- Closes the left end of a mower's battery and electronics box; 400 a year.
- Datum: the lower front corner of the box, x rearward, z up.
- Box body: a folded sheet with floor, front wall and rear lip. Outer bend radius 4 mm, 178 mm from front to rear.
- Lid: 2 mm sheet. Its outer face runs level at z 265 from the front to x 72, then slopes down to (180, 165). It must lift off and seal on foam tape, 10 mm wide and 3 mm thick, squeezed to 2.
- Fan: 92 mm square, centred at (72, 135), with four M4 screws on an 82.5 mm square. Air comes in here.
- Charging socket at (57, 224): 21.6 mm body, two M4 screws 38 mm apart in a level row.
- Rain, dust and vibration; no other load.

A bare sheet edge would cut the foam tape, so the wall needs a face for it to lie on. I fold two flanges inward, one under the level part of the lid and one under the slope. They lie 2 mm below the lid's inner face, which squeezes the 3 mm tape by a third.

- Each flange reaches 16 mm from the outer face. After the bend, 12 mm is flat: the tape and 1 mm each side.
- The flanges stop short of each other at the crest, so each folds on its own, and 0.5 mm short of the box's front wall. At the eave the flange passes 3.6 mm above the box's rear lip and ends 0.7 mm short of the lid's rear flap.
- The flanges alone would leave the seal open to rain in three places: a notch 2 to 5 mm wide and 4 mm high under the tape at the crest, and the last 2.5 mm at the front and 4 mm at the eave, where the wall's edge lies 6 mm below the lid with no flange. So once the box is painted, polyurethane seam sealant fills all three, 16 mm deep and flush with the flanges' upper faces. At the front it also covers the top of the box's front wall, which lies 1 mm below the flange's face. At the eave it stands on the rear lip, flush with the lip's outer face, so that the lid slides past. Masking tape inside the box backs the sealant until it cures. Silicone won't do, as the foam tape wouldn't stick to it.
- The foam tape must lie on the sealant too. I ask the lid seal's designer to lengthen it by 3 mm at the front and 6 mm at the eave, with its ends cut upright, flush with the outer faces of the box's front wall and rear lip.
- The two lower corners have a 4 mm radius to follow the body's bends, so no sharp corner stands out past them.
- The fan opening is 86 mm, with 4.5 mm holes for its screws and the socket's.

With no load but a small fan, 2 mm DC01 is ample and welds well to the body. Laser and press brake need no special tools.

The model, in OpenSCAD:

```openscad
// Left wall. x points rearward and y up; the brief's datum, the box's lower front corner, lies at x = 215, y = 305. z points out of the box, and the outer face is z = 2.

$fn = 192;

SIDES = [-1, 1];  // the two signs, for holes on both sides of a centre
SHEET = 2;
BOX_FRONT = 215;
BOX_REAR = 395;
BOX_FLOOR = 305;
BOX_TOP = 570;
BOX_CREST = 287;
BOX_EAVE = 470;
WALL_FLANGE = 16;
SEAL_GAP = 2;
FAN_AT = [287, 440];
FAN = 92;
FAN_HOLES = 82.5;
SOCKET_AT = [272, 529];
SOCKET_HOLES = 38;
CORNER = 4;
SCREW = 4.5;

SLOPE = atan2(BOX_TOP - BOX_EAVE, BOX_REAR - BOX_CREST);

bend = 2 * SHEET;
under = SHEET + SEAL_GAP;

// Front, crest and eave of a line that lies depth under the lid's outer face, in x and y.
depth = under + bend;
rear = BOX_REAR - SHEET - 0.5;
crest = [BOX_CREST - depth * tan(SLOPE / 2), BOX_TOP - depth];
front = [BOX_FRONT, crest[1]];
eave = [rear, crest[1] - (rear - crest[0]) * tan(SLOPE)];

function arc(centre, r, from, to) =
    let (n = ceil(abs(to - from) * $fn / 360))
    [for (i = [0:n]) let (a = from + (to - from) * i / n) centre + r * [cos(a), sin(a)]];

module shape() {
    hull() {
        for (x = [BOX_FRONT + CORNER, rear - CORNER])
            translate([x, BOX_FLOOR + CORNER]) circle(CORNER);
        polygon([eave, crest, front]);
    }
}

module holes() {
    translate(FAN_AT) {
        circle(d = FAN - 6);
        for (i = SIDES, j = SIDES)
            translate([i, j] * FAN_HOLES / 2) circle(d = SCREW);
    }
    translate(SOCKET_AT) {
        circle(d = 22);
        for (s = SIDES)
            translate([s * SOCKET_HOLES / 2, 0]) circle(d = SCREW);
    }
}

// The section of a flange: x points out over the plate's edge, y is the part's z.
module folded() {
    centre = [bend - 2 * SHEET, -SHEET];  // of the bend, whose inside radius is SHEET
    polygon(concat(
        [[-1, 0]],
        arc(centre, SHEET, 90, 0),
        [[bend - SHEET, SHEET - WALL_FLANGE], [bend, SHEET - WALL_FLANGE]],
        arc(centre, 2 * SHEET, 0, 90),
        [[-1, SHEET]]
    ));
}

// A flange on the edge from a to b.
// skip is what a flange leaves free at its two ends; seam sealant fills it, flush with the flanges
module flange(a, b, skip) {
    along = b - a;
    translate([b[0], b[1], 0])
        rotate([0, 0, atan2(along[1], along[0]) - 90])
            translate([0, -skip[1], 0])
                rotate([90, 0, 0])
                    linear_extrude(norm(along) - skip[0] - skip[1]) folded();
}

union() {
    linear_extrude(SHEET)
        difference() {
            shape();
            holes();
        }
    flange(crest, front, [1, SHEET + 0.5]);
    flange(eave, crest, [4, 1]);
}
```
